When this 48 g toy beetle lies on its back, its rear shell springs open by 48.5° and strikes the floor to throw it upright. Distances are from the shell's hinge axis, in mm.
- Bracket below: flat top 1.3 above the axis, 4.4 wide, with a pilot for a 1.7 × 5 screw 3.5 behind the axis.
- Cross pin in that bracket: 1.5 × 9, 13.8 behind and 2.2 below, its ends bare beyond 2.2 each side. It could creep out sideways. A link pushes on it with about 3 N.
- Fixed charging socket: 4.4 × 3.2, centred 10.7 to the right and 11.1 behind, top 2 above. It must be reachable with the shell shut.
- Fixed head shell: rear edge 4.1 ahead in the middle, 1.15 behind at 10.5 out, 1.25 ahead at the flanks.
- Body to cover: deck 8.1 below, about 20 to each side, tail 40.1 behind. A cell cover rises to 4 below, but is cut away for 4.7 to each side of the middle, as far as 20.6 behind.

Children will pull at the tail. Yearly need: 200,000.

The screw sits only 3.5 mm behind the hinge, so a pull at the tail would prise it out. I let the cross pin take that load. Two hooks inside the shell slide forward under its bare ends in 1.65 mm slots, and the screw only keeps them from sliding off. A wall outside each hook shuts the pin in.

The part is moulded in ABS with a 1.15 mm skin, light enough to fly open quickly. Its creases and ribs give the beetle's back its form. The tail is a 1.2 mm plate with two raised rings, formed by a slide in the mould. As drawn, the rings are filled: the plastic inside them is 2.5 mm thick, which would sink and take about four times as long to cool as the plate. Before the mould is made, their middles must be lowered by 1 mm, level with the panel round them, which leaves 1.5 mm. The hooks' slots are undercut by 1.5 mm and need a lifter in the core.

An opening of about 5.7 × 5.8 mm surrounds the socket. It reaches 1.9 mm ahead of the socket, so that the shell can be set down about 1.6 mm behind its place and slid forward onto the pin. The 0.8 mm behind the socket lets the shell swing off it. Under the screw's head 0.9 mm of plastic remains, which leaves 4.1 mm of thread in the bracket.

The part in build123d (millimetres):

```python
"""Wing, the beetle's rear shell. y runs backward, z up and +x to the beetle's left; the hinge axis lies at y = -6.9, z = 38.4."""

import functools
import math
from build123d import *

def sin(angle):
    return math.sin(math.radians(angle))


def cos(angle):
    return math.cos(math.radians(angle))


def tan(angle):
    return math.tan(math.radians(angle))


def polar(centre, radius, angle):
    return (centre[0] + radius * cos(angle), centre[1] + radius * sin(angle))


def bearing(start, end):
    return math.degrees(math.atan2(end[1] - start[1], end[0] - start[0]))


def on(side, point):
    return (side * point[0], *point[1:])


LEFT, RIGHT = 1, -1
SIDES = (LEFT, RIGHT)
wall = 1.2
draft = 1
shut_off = 4                  # lean of an edge along which a mould's halves shut on each other
play = 0.2                    # running clearance of mouldings
close_play = 0.15             # clearance of the hooks' slots round the cross pin
lead_in = 0.3
deck_top = 30.3
pin_d = 1.5
long_pin_length = 9
screw_head_d = 3.2
screw_hole_d = 1.9
wing_hinge = (-6.9, 38.4)
wing_eye = polar(wing_hinge, 14, -9)
bracket_half, bracket_top = 2.2, 39.7
hook_x = (bracket_half + play, long_pin_length / 2)
hook_lip = 0.7
hook_back = 3.4
keeper_x, keeper_back, keeper_drop = (hook_x[1] + 0.3, hook_x[1] + 1.2), 1.8, 0.6       # a wall outside each hook shuts that pin in
body_draft = 2
socket_at = (-10.7, 4.2)
socket_size = (4.4, 3.2, 6.6)
wing_rows = ((-12, 40.7, 2, 40.6, 9.5, 38.8, 14, 39.2, 21.1, 31.3),
             (-6, 41.5, 4, 41.2, 9.5, 39.5, 13.6, 39.7, 20.9, 31.4),
             (0, 41.7, 6, 41.1, 9.5, 40.3, 12.8, 39.9, 20.2, 31.8),
             (6, 41.6, 6, 40.9, 9.5, 40.1, 13, 39.2, 18.9, 32.9),
             (10.5, 42.0, 4, 41.0, 8, 40.0, 13.2, 39.0, 18.3, 33.7),
             (15, 42.6, 2.2, 41.8, 6, 39.9, 13.3, 39.0, 19.8, 32.7),
             (19.5, 43.6, 1.8, 42.9, 6.2, 39.4, 12.8, 38.4, 20.6, 31.8),
             (26, 42.1, 2.6, 41.4, 6.8, 36.9, 13, 35.6, 19.8, 30.8),
             (30.5, 37.9, 3.9, 37.1, 6.6, 33.5, 13.6, 32.5, 17.7, 29.0),
             (35.3, 30.4, 5, 30.0, 6.4, 29.3, 13, 28.9, 15.3, 27.1))
shell_wall, shell_sections, skirt_z = 1.15, 15, 8
facet_crowns = (0.03, 0, 0.03, 0.04, 0)
seam = [(0, -9), (2, -8.8), (4, -6.3), (10.5, -4.9), (13.7, -5.4), (21, -7.3), (26, -7.6)]
wing_collar = ([(0, 5.6), (8, 6.9), (14, 8.8), (17.4, 10.6), (17.4, 11.6), (14, 10), (7.6, 9.2), (0, 8.8)], 0.5)
wing_ribs = (([(6.7, 9), (7.5, 9), (7.5, 21.4), (6.9, 22.2)], 0.3), ([(14.5, 12.8), (15.3, 12.6), (17.3, 20.4), (17.7, 26.2), (16.9, 26.3), (16.2, 21)], 0.55))
chevron_y, chevron_pitch, chevron_width, chevron_half, chevron_sweep, chevron_height = 11.6, 1.7, 0.9, 5.6, -1.2, 0.35
wing_corner = (31.3, 27.3)       # the rim turns down here beside the tail plate, and leans back for the mould's shut-off
wing_rim = [(-25, 30.6), (-7, 30.6), (-3, 31.2), (6, 31.5), (9, 32.8), (14, 32.8), (17.6, 31.2), (27.6, 30.3), wing_corner, polar(wing_corner, 22, shut_off - 90), (-25, 5)]
tail_rim = [(0, 18.7), (2.5, 18.7), (4.1, 16.2), (12.4, 16.2), (22, 23), (38, 23), (38, 4), (0, 4)]
tail_y, tail_lean = wing_rows[-1][0], 1.5
tail = Plane((0, tail_y + deck_top * tan(tail_lean), 0), (-1, 0, 0), (0, cos(tail_lean), sin(tail_lean)))
ring_at, ring_profile = (9.2, 22.7), [(0, -0.3), (5.9, -0.3), (5.9, 0.5), (5.3, 0.55), (4.6, 1.6), (4, 1.6), (3.8, 1.2), (0, 1.3)]
tail_panel = [(0, 20.4), (3, 20.4), (4.8, 17.3), (11.8, 17.3), (13.6, 18.6), (13.6, 26.8), (11.4, 28), (0, 28.4)]
tail_brow = [(4.3, 29.7), (4.3, 28.9), (9, 29), (11.6, 28.6), (13.4, 27.6), (14.4, 26.4), (14.9, 26.8), (13.9, 28.3), (11.9, 29.3), (9, 29.7)]       # arches over each ring
tail_vee = ((27.4, 0.3, 40.8), (30.5, 1.9, 36.2), (33, 3.1, 32.4), (35.6, 4.2, 28.7))       # the V in the hump: rows of (y, half width, floor)
tail_keel = ((19.2, 0.4, 35.7, 36.2), (26, 1.2, 35.5, 36.8), (29.4, 1.75, 35.1, 36.5), (33, 1.3, 32.6, 34.4), (36.5, 0.75, 30.3, 31.7), (40.2, 0.2, 27.8, 28.2))      # (z, half width, foot y, ridge y)
wing_screw, wing_seat_z = (0, -3.4), 40.6


def both_sides(half):
    return [*half, *[(-x, y) for x, y in reversed(half) if x]]


def box_plan(x0, x1, y0, y1):
    return [(x0, y0), (x1, y0), (x1, y1), (x0, y1)]


def centred(at, width, length):
    return box_plan(at[0] - width / 2, at[0] + width / 2, at[1] - length / 2, at[1] + length / 2)


def inset(outline, by):
    """The outline with every side moved in by so much."""
    corners = list(zip(outline[-1:] + outline[:-1], outline, outline[1:] + outline[:1]))
    inward = math.copysign(90, sum(p[0] * q[1] - q[0] * p[1] for _, p, q in corners))
    turns = [(p, bearing(o, p), (bearing(p, q) - bearing(o, p) + 180) % 360 - 180) for o, p, q in corners]
    return [polar(p, by / cos(turn / 2), way + turn / 2 + inward) for p, way, turn in turns]


def pad(outline, start, end, taper=0, plane=Plane.XY, mode=Mode.ADD):
    """An outline sketched at start on the plane and extruded to end; with taper it narrows on the way."""
    with BuildSketch(plane.offset(start)) as foot:
        Polygon(*outline, align=None)
    if not taper:
        return extrude(foot.sketch, amount=end - start, dir=plane.z_dir, mode=mode)
    with BuildSketch(plane.offset(end)) as head:
        Polygon(*inset(outline, abs(end - start) * tan(taper)), align=None)
    return loft([foot.sketch, head.sketch], ruled=True, mode=mode)


def pocket(outline, start, end, taper=0, plane=Plane.XY):
    return pad(outline, start, end, taper, plane, Mode.SUBTRACT)


def turned(at, profile, plane=Plane.XY, mode=Mode.ADD):
    """A profile of (radius, height) revolved about the plane's normal through at."""
    origin = plane.from_local_coords(at)
    with BuildSketch(Plane(origin, plane.x_dir, -plane.y_dir)) as half:
        Polygon(*profile, align=None)
    return revolve(half.sketch, Axis(origin, plane.z_dir), mode=mode)


def bore(at, d, start, end, taper=0, mouth=0, plane=Plane.XY):
    """A hole, d across at start; mouth chamfers it there."""
    r, into = d / 2 - abs(end - start) * tan(taper), math.copysign(mouth, end - start)
    return turned(at, [(0, start), *([(d / 2 + mouth, start)] if mouth else []), (d / 2, start + into), (r, end), (0, end)], plane, Mode.SUBTRACT)


def slab(side_view, half=40, mode=Mode.ADD):
    """An outline in (y, z), extruded across the body."""
    return pad(side_view, -half, half, plane=Plane.YZ, mode=mode)


def evened(rows, count):
    """Rows at even steps, on curves that pass through the given ones and never overshoot them."""
    steps = [b[0] - a[0] for a, b in zip(rows, rows[1:])]
    rates = [[(v - u) / h for u, v in zip(a, b)] for a, b, h in zip(rows, rows[1:], steps)]
    slopes = [rates[0], *([2 * p * q / (p + q) if p * q > 0 else 0 for p, q in zip(a, b)] for a, b in zip(rates, rates[1:])), rates[-1]]
    out = []
    for i in range(count):
        s, k = i * sum(steps) / (count - 1), 0
        while k < len(steps) - 1 and s > steps[k]:
            s, k = s - steps[k], k + 1
        t, h = s / steps[k], steps[k]
        out.append([(1 + 2 * t) * (1 - t) ** 2 * a + t * (1 - t) ** 2 * h * p + t * t * (3 - 2 * t) * b + t * t * (t - 1) * h * q
                    for a, b, p, q in zip(rows[k], rows[k + 1], slopes[k], slopes[k + 1])])
    return out


@functools.cache
def carapace(rows, depth=0.0):
    """A creased body lofted along y through rows; with depth, the room that lies so far under its skin."""
    grid = [[Vector(0, r[0], r[1]), *(Vector(x, r[0], z) for x, z in zip(r[2::2], r[3::2]))] for r in evened(rows, shell_sections)]
    grid = [[*row, Vector(row[-1].X + (row[-1].Z - skirt_z) * tan(body_draft), row[-1].Y, skirt_z)] for row in grid]
    sections = []
    for i, row in enumerate(grid):
        ways = [(b - a).normalized() for a, b in zip([Vector(on(RIGHT, tuple(row[1]))), *row], row)]
        half = []
        for j, point in enumerate(row):
            across = (ways[j] + ways[min(j + 1, len(row) - 1)]) / 2
            normal = across.cross(grid[min(i + 1, len(grid) - 1)][j] - grid[max(i - 1, 0)][j]).normalized()
            out = Vector(normal.X, 0, normal.Z)
            moved = point - out * (depth / max(out.length, 0.6) ** 2 / across.length)
            z = moved.Z if j < len(row) - 1 else skirt_z - depth
            half.append(Vector(moved.X, point.Y - (z - deck_top) * tan(tail_lean), z))
        left = [(a, (a + b) / 2 + Vector(a.Z - b.Z, (a.X - b.X) * tan(tail_lean), b.X - a.X) * 2 * crown, b) for a, b, crown in zip(half, half[1:], facet_crowns)]
        right = [[Vector(on(RIGHT, tuple(p))) for p in reversed(facet)] for facet in reversed(left)]
        sections.append(Wire([*(Edge.make_bezier(*f) for f in left), Edge.make_line(left[-1][-1], right[0][0]), *(Edge.make_bezier(*f) for f in right)]))
    return Solid.make_loft(sections)


def relief(rows, half, height):
    """A patch of the skin, raised by height: across the middle, or one on each side."""
    for outline in [both_sides(half)] if half[0][0] == 0 else [[on(side, p) for p in half] for side in SIDES]:
        add(carapace(rows).moved(Location((0, 0, height))) & pad(outline, 26, 46, mode=Mode.PRIVATE))


before_seam = both_sides([*seam, (26, -20), (0, -20)])


@functools.cache
def under_wing():
    """All that lies below the wing's rim."""
    with BuildPart() as under:
        slab(wing_rim)
        pad(both_sides(tail_rim), -55, -25, plane=Plane.XZ)
    return under.part


@functools.cache
def wing_skin():
    with BuildPart() as skin:
        add(carapace(wing_rows))
        for outline, height in (wing_collar, *wing_ribs):
            relief(wing_rows, outline, height)
        for k in range(3):
            y = chevron_y + k * chevron_pitch
            relief(wing_rows, [(0, y), (chevron_half, y + chevron_sweep), (chevron_half, y + chevron_sweep + chevron_width), (0, y + chevron_width)], chevron_height)
        loft([Face(Wire.make_polygon([(x, y, z) for x, z in both_sides([(half, floor), (half + 0.5, floor + 2), (half + 0.7, floor + 5)])])) for y, half, floor in tail_vee],
             ruled=True, mode=Mode.SUBTRACT)
        for side in SIDES:
            turned(on(side, ring_at), ring_profile, tail)
            pad([on(side, p) for p in tail_brow], -1.1, 0.45, plane=tail)
        pad(both_sides(tail_panel), -0.3, 0.3, plane=tail)
        loft([Face(Wire.make_polygon([(x, y, z) for x, y in both_sides([(half, foot - 0.6), (half, foot), (0, ridge)])])) for z, half, foot, ridge in tail_keel], ruled=True)
        pocket(before_seam, 0, 50)
        pocket(centred((socket_at[0], socket_at[1] - 0.55), socket_size[0] + 1, socket_size[1] + 2.3), 30, 46, -draft)
        bore(wing_screw, screw_head_d + 0.3, wing_seat_z, 46)
        bore(wing_screw, screw_hole_d, wing_seat_z, 36)
    return skin.part


@functools.cache
def wing_hooks():
    """They take the link's push and a pull on the tail, which would prise the screw out."""
    (y, z), half = wing_eye, (pin_d + close_play) / 2
    with BuildPart() as hooks:
        for side in SIDES:
            pad(box_plan(side * hook_x[0], side * hook_x[1], y - hook_lip, y + hook_back + 2), 42, z - 3, 0.6)
        slab([(y - 2, 42), (y - 2, z - 2), (y + 1.5, z - 2.3), (y + hook_back, z - 0.8), (y + hook_back + 1.4, 42)], mode=Mode.INTERSECT)
        for side in SIDES:
            pad(box_plan(side * (hook_x[1] - 0.5), side * keeper_x[1], y - hook_lip, y + keeper_back), 42, z - keeper_drop, 0.6)
        slab([(y - 2, z + half), (y + half, z + half), (y + half, z - half), (y - lead_in, z - half), (y - 2, z - half - 1)], keeper_x[0], Mode.SUBTRACT)
    return hooks.part


@functools.cache
def wing_room():
    """The hollow of the wing, with what hangs in it left standing."""
    with BuildPart() as room:
        add(carapace(wing_rows, shell_wall))
        slab([(tail_y - wall + 26 * tan(tail_lean), 4), (tail_y - wall, deck_top), (tail_y - wall, 46), (40, 46), (40, 4)], mode=Mode.SUBTRACT)
        pocket([(26, 40), (35, 27.2), (35, 46), (26, 46)], -5.4, 5.4, plane=Plane.YZ)         # backing of the V
        bore(wing_screw, 5.2, bracket_top, 46, -draft)                                         # screw seat
        pocket(centred((0, wing_eye[0] + 0.8), 2 * bracket_half + 1, 2.4), bracket_top, 46)      # saddle on the bracket
        add(wing_hooks(), mode=Mode.SUBTRACT)
    return room.part


with BuildPart() as wing:
    add(wing_skin())
    add(under_wing(), mode=Mode.SUBTRACT)
    add(wing_room(), mode=Mode.SUBTRACT)

result = wing.part
```
